Each lift rotor of a drone stands at the end of a boom, and 800 of these booms are needed a year. Measure outward from the pylon's middle. A 25 mm square collar there ends at 0.7 mm, and the boom starts outside it. A 22.7 mm square spigot reaches inside to 50 mm, and leads come down from above through a neck 16.6 mm wide that ends at 21.5. Two M4 screws at 105 and 135 go up into the wing from inside the boom; their heads are 7 mm. An M3 grub screw sits on top at 57. At the outer end a 22.7 mm square cradle plugs in from 262 and has its shoulder at 283, where the boom ends; an 18 mm wide leg neck folds in from below beyond 270, and two M3 screws hold the motor pod at 271, 8.2 either side. The rotor pulls up with 35 N at 360; a hard landing pushes with 74 N at 321. Rain and sun are normal.

The spigots and cradle call for a square bore, so stock square tube does most of the work: 25 mm outside with 1 mm walls, in 6061-T6, sawn to 282 mm. That leaves 0.3 mm of play over the spigot.

Landing is the worst load. At the outer M4 screw it gives 74 × (321 − 135) = 13.8 N m. With the screw's holes taken out, the section modulus is about 570 mm³, so the stress is 24 MPa, far below yield.

The upper wall is notched 17 mm wide, as far as 22, for the leads' neck, the lower one 19 mm wide from 270 for the leg. The M4 screws pass 4.5 mm holes in the top wall; 8 mm holes opposite let their heads and the key in. All cuts are milled or drilled from two sides, and black anodising protects the tube.

The model, in CadQuery:

```python
"""Arm tube."""

import cadquery as cq

M3_CLEAR, M4_CLEAR = 3.4, 4.5

TUBE_WALL = 1
TUBE, TUBE_START, TUBE_END = 25, 0.75, 283
SPIGOT_L = 50
NOTCH_W = 17
NOTCH_L = 22
ARM_SCREW_Y = (105, 135)
BULKHEAD_SCREW = (0, SPIGOT_L + 7)  # a grub screw stands in the tube's wall
POD_SCREWS = [(x, 271) for x in (-8.2, 8.2)]
TONGUE = 18
NECK_Y = 270
ACCESS_D, NOTCH_R, NECK_W, GRUB_HOLE = 8, 3, TONGUE + 1, 3.1


def window(width, y, height, radius):
    return (
        cq.Workplane("XY", origin=(0, (y[0] + y[1]) / 2, 0))
        .rect(width, y[1] - y[0])
        .extrude(height)
        .edges("|Z")
        .fillet(radius)
    )


def holes(d, height, places):
    return cq.Workplane("XY").pushPoints(places).circle(d / 2).extrude(height)


arm_screws = [(0, y) for y in ARM_SCREW_Y]

result = (
    cq.Workplane("XZ", origin=(0, TUBE_START, 0))
    .rect(TUBE, TUBE)
    .rect(TUBE - 2 * TUBE_WALL, TUBE - 2 * TUBE_WALL)
    .extrude(TUBE_START - TUBE_END)
    .cut(window(NOTCH_W, (-10, NOTCH_L), TUBE, NOTCH_R))
    .cut(window(NECK_W, (NECK_Y, TUBE_END + 10), -TUBE, NOTCH_R))
    .cut(holes(M4_CLEAR, TUBE, arm_screws))
    .cut(holes(ACCESS_D, -TUBE, arm_screws))
    .cut(holes(M3_CLEAR, TUBE, POD_SCREWS))
    .cut(holes(GRUB_HOLE, TUBE, [BULKHEAD_SCREW]))
)
```
